Two rectifiers deliver 56 A each, and one conductor must gather their positive outputs and take about 110 A across the chassis to the distribution bar.

All four joints lie on one straight line and at one level. From the first joint they are at 0 and 15 mm, on the distribution bar, and at 186 and 295.8 mm, on two posts with tops 10 mm square. All have M5 threads. The screws come from above; head and spring washer stand 4.9 mm high, and the washer is 11 mm across.

This pole is earthed at one point elsewhere, so keep it and its screws 2.5 mm from all other steel. A cover lies 11 mm above the seats. A steel partition crosses at 144 mm; its edges lie 2.5 mm below the seats and, to one side, 10.5 mm from the line. Yearly need: 2,000, one per unit.

Four joints in line and at one level allow a plain flat bar, 311.8 mm long. It is laser-cut from copper sheet and tinned.

The partition sets the width: 10.5 - 2.5 = 8 mm beside the screws' line, so 16 mm in all. At 3 mm thick the bar carries 110 A / 48 mm² = 2.3 A/mm², and 110 / 31.5 = 3.5 A/mm² beside a hole. Screw heads then end 3.1 mm under the cover. Aluminium would need about 4.8 mm for the same resistance and leave only 1.3 mm there, less than the 2.5 mm asked for.

The 5.5 mm holes give each M5 screw 0.5 mm of play, which takes up position errors between posts and bar over nearly 300 mm. The ends run 8 mm past the outer holes, so the 11 mm washers lie fully on copper. At the distribution end, two screws clamp the lap, where the whole 110 A changes over.

The part in FreeCAD (millimetres):

```python
"""Positive collector. The first joint lies at x = -143, y = 42, the others toward +x; the seats are at z = 0."""

import FreeCAD as App
import Part
from FreeCAD import Vector

SHEET = 1
CLEAR = {2.2: 2.4, 2.5: 2.7, 3: 3.3, 4: 4.3, 5: 5.5}
WIDTH = 444
WALL_X = WIDTH / 2 - SHEET
WALL_RIB_H = 1.5
BAY_W = 107.4
PARTITION_RIB_H = 1.4
BAY_X = [WALL_X - SHEET - WALL_RIB_H - BAY_W / 2 - k * (BAY_W + SHEET + PARTITION_RIB_H) for k in (0, 1)]
BAR_T = 3
COLLECTOR_W = 16
BAR_END = 8
BAR_R = 1.5
POSITIVE_Y = 42
POSITIVE_X = -143
POSITIVE_POSTS = [(x - 12, POSITIVE_Y) for x in BAY_X]
LAP_PITCH = 15
POSITIVE_LAPS = [(POSITIVE_X + k * LAP_PITCH, POSITIVE_Y) for k in (0, 1)]


def span(middle, size):
    return middle - size / 2, middle + size / 2


def patch(xs, ys, t):
    return Part.makeBox(abs(xs[1] - xs[0]), abs(ys[1] - ys[0]), t, Vector(min(xs), min(ys), 0))


def holes(points, d, t):
    return [Part.makeCylinder(d / 2, t + 2, Vector(x, y, -1)) for x, y in points]


def flat(areas, drills, t, r=1):
    """A flat piece: rectangles joined, corners rounded, and holes as (points, diameter)."""
    plate = patch(*areas[0], t)
    for xs, ys in areas[1:]:
        plate = plate.fuse(patch(xs, ys, t)).removeSplitter()
    plate = plate.makeFillet(r, [e for e in plate.Edges if e.BoundBox.ZLength > t / 2])
    for points, d in drills:
        for hole in holes(points, d, t):
            plate = plate.cut(hole)
    return plate


bolts = POSITIVE_LAPS + POSITIVE_POSTS

xs, ys = zip(*bolts)

result = flat([((min(xs) - BAR_END, max(xs) + BAR_END), span(ys[0], COLLECTOR_W))], [(bolts, CLEAR[5])], BAR_T, BAR_R)
Part.show(result)
```
